The top deck of an indoor robot holds a touch screen and a camera above a lidar. With x forward from the drive axis and y to the left, in mm, it stands on M3 posts at (87, ±45) and (-31, ±59), takes M3 screen screws at (-40, ±78) and (75, ±78), and gives a 17 x 28 adhesive camera pad a flat seat centred at (111.5, 0). The screen sits 5 above the deck, but a socket under its right edge hangs down 5.5 over x 51 to 66, reaching in to y -72.5, with a plug up to x 68.5 turning down outside it; users may push any corner of the glass with 10 N, and yearly demand is 1,000.

Four posts, four screws and a pad all lie in one plane, so a flat sheet is enough: 4 mm cast acrylic, laser-cut.

The socket decides the outline. It hangs 0.5 mm lower than the deck's top face, so the deck cannot run under it. I cut both long sides back to y 68 between x -24 and 69 and carry the screen on four ears. The plug turns down just outboard of the gap.

A front ear puts its screw 33 mm outboard of the post. A 10 N push gives 330 N mm there. Even if only a strip as wide as the ear's neck, 18.7 mm, carried that, the stress would be about 7 MPa.

A narrow nose carries the camera pad, which ends flush with the deck's front edge at x 120. Small horns stand either side of that edge. The fixing holes are 3.4 mm, so the screws do not wedge in the acrylic.

CAD program (CadQuery, mm):

```python
"""Upper deck."""

import cadquery as cq

TOP_Z = 120
M3_HOLE = 3.2
ACRYLIC = 4
STANDOFF = 45
SHORT_POST = 25
LONG_POST = 35
DECK_Z = TOP_Z + STANDOFF
DECK_TOP = DECK_Z + ACRYLIC
UPPER_Z = DECK_TOP + SHORT_POST + LONG_POST
UPPER_TOP = UPPER_Z + ACRYLIC
FRONT_POSTS = [(87, -45), (87, 45)]
REAR_POSTS = [(-31, -59), (-31, 59)]
SCREEN_SPACER = 5
SCREEN_AT = (17.5, 0, UPPER_TOP + SCREEN_SPACER)
SCREEN_HOLES = [(x, y) for x in (-57.5, 57.5) for y in (-78, 78)]  # 7 inch HDMI screen board
SCREEN_SCREWS = [(SCREEN_AT[0] + x, y) for x, y in SCREEN_HOLES]


def plate(corners, thickness):
    """A plate on the XY plane with corners (x, y, radius)."""
    body = cq.Workplane("XY").polyline([c[:2] for c in corners]).close().extrude(thickness)
    for x, y, radius in corners:
        body = body.edges(cq.selectors.NearestToPointSelector((x, y, thickness / 2))).fillet(radius)
    return body


def both_sides(half):
    """The corners of an outline that is symmetric about the x axis, from those of its left half."""
    return half + [(x, -y, radius) for x, y, radius in reversed(half)]


def make_upper_deck():
    deck = plate(both_sides([
        (120, 19, 1), (127, 22, 1), (118, 32, 2), (96, 32, 4), (93, 50, 4), (83, 84, 3), (69, 84, 2), (69, 68, 2),
        (-24, 68, 2), (-33, 84, 2), (-46, 84, 3), (-46, 50, 3), (-38, 42, 3),
    ]), ACRYLIC)
    return (
        deck.faces(">Z").workplane(origin=(0, 0, 0))
        .pushPoints(FRONT_POSTS + REAR_POSTS + SCREEN_SCREWS)
        .hole(M3_HOLE + 0.2)
    )


result = make_upper_deck()
```
